Where a drone's leg meets its skid, one piece has to hold both tubes at right angles.

Datum: the crossing of the tubes' axes, skid along x and leg along z.
- Skid: 10 mm tube, passing straight through. Two M3 bolts cross it at x = ±14 mm, parallel to y.
- Leg: 20 mm tube, ending 10 mm above the skid's axis. One M3 bolt crosses it at z = 26 mm, parallel to x.
- Ground: 10 mm below the skid's axis. The leg leans 15 degrees sideways, and the tee should not touch flat ground.
- Load: 78 N upward on the skid, up to 154 mm from the leg, in a 3 g landing.
- Grass, dirt and knocks. Six a year, with no mould.

The tee must pass 12 N·m (78 N x 154 mm) from a thin tube to a thick one. I hold the skid over 46 mm of length, and join that barrel to the leg's 25 mm sleeve with a 6.6 mm web that slopes up on both sides. The leg goes 25 mm deep and its bolt keeps it there.

The barrel is 16 mm across, so it clears flat ground by 2 mm. Small flats give each bolt's head and nut a square seat.

PETG takes knocks without cracking easily. The tee is printed upside down, standing on the mouth of the leg's socket. In that position both the barrel and the skid's bore would have round overhangs. Each therefore gets 45-degree shoulders running to a narrow flat, which print without support.

The model, in CadQuery:

```python
"""Leg tee. The skid runs along X, the leg along Z."""

from math import cos, radians, sqrt
import cadquery as cq

ARM_Z = 215
M3_CLEAR = 3.4
BORE_PLAY = 0.2
LEAD_IN = 0.5
PLATE_T, PLATE_GAP = 2.5, 30
FLOOR_Z = ARM_Z - PLATE_GAP / 2
UNDER_Z = FLOOR_Z - PLATE_T
SKID_Z = 10
SKID_D = 10
SPLAY = 15
LEG_D = 20
SLEEVE_D = 25
LEG_AXIS_L = (UNDER_Z - SKID_Z) / cos(radians(SPLAY))
LEG_BOLT_S = (25, LEG_AXIS_L - 26)
TEE_L, TEE_D, TEE_H, TEE_BORE, TEE_BOLT_U, BOLT_FLAT = 46, 16, 35, 25, 14, 12
SIGNS = (1, -1)


def rod(d, start, way, length):
    return cq.Workplane(cq.Plane(origin=start, normal=way)).circle(d / 2).extrude(length)


def bore(d, mouth, way, depth, lead=LEAD_IN):
    """A hole with a lead-in at its mouth."""
    cone = cq.Solid.makeCone(d / 2 + lead, d / 2, lead, cq.Vector(mouth), cq.Vector(way))
    return rod(d, mouth, way, depth).union(cq.Workplane(obj=cone))


def cross_bolt(centre, way, flat):
    """A clearance hole with a spot face on each side."""
    centre, way = cq.Vector(centre), cq.Vector(way)
    bolt = rod(M3_CLEAR, centre - way * (2 * flat), way, 4 * flat)
    for s in SIGNS:
        bolt = bolt.union(rod(7, centre + way * (s * flat), way * s, 12))
    return bolt


def teardrop(d, flat):
    """A circle with two 45 degree shoulders that run to a flat, so that it prints lying down."""
    side, s = d / 2 / sqrt(2), 1 if flat > 0 else -1
    return (
        cq.Workplane("YZ")
        .moveTo(side, s * side)
        .lineTo(2 * side - abs(flat), flat)
        .lineTo(abs(flat) - 2 * side, flat)
        .lineTo(-side, s * side)
        .threePointArc((0, -s * d / 2), (side, s * side))
        .close()
    )


TEE_FLAT = TEE_D / 2 - 0.5

sleeve = (
    cq.Workplane("XZ")
    .polyline([(0, 0), (TEE_D / 2 - 1, 0), (TEE_D / 2 - 1, 2), (SLEEVE_D / 2, 9), (SLEEVE_D / 2, TEE_H), (0, TEE_H)])
    .close()
    .revolve(360, (0, 0, 0), (0, 1, 0))
)
web = (
    cq.Workplane("XZ")
    .polyline([(-TEE_L / 2, 0), (TEE_L / 2, 0), (TEE_L / 2, 8), (SLEEVE_D / 2 - 2, 22), (2 - SLEEVE_D / 2, 22), (-TEE_L / 2, 8)])
    .close()
    .extrude(3.3, both=True)
)

tee = (
    teardrop(TEE_D, 8)
    .extrude(TEE_L / 2, both=True)
    .union(sleeve)
    .union(web)
    .cut(bore(LEG_D + BORE_PLAY, (0, 0, TEE_H), (0, 0, -1), TEE_BORE))
    .cut(teardrop(SKID_D + BORE_PLAY, -5.4).extrude(TEE_L, both=True))
)
for s in SIGNS:
    tee = tee.cut(bore(SKID_D, (s * TEE_L / 2, 0, 0), (-s, 0, 0), 1, 0.6))
    tee = tee.cut(cross_bolt((s * TEE_BOLT_U, 0, 0), (0, 1, 0), TEE_FLAT))
tee = tee.cut(cross_bolt((0, 0, LEG_AXIS_L - LEG_BOLT_S[1]), (1, 0, 0), BOLT_FLAT))

result = tee
```
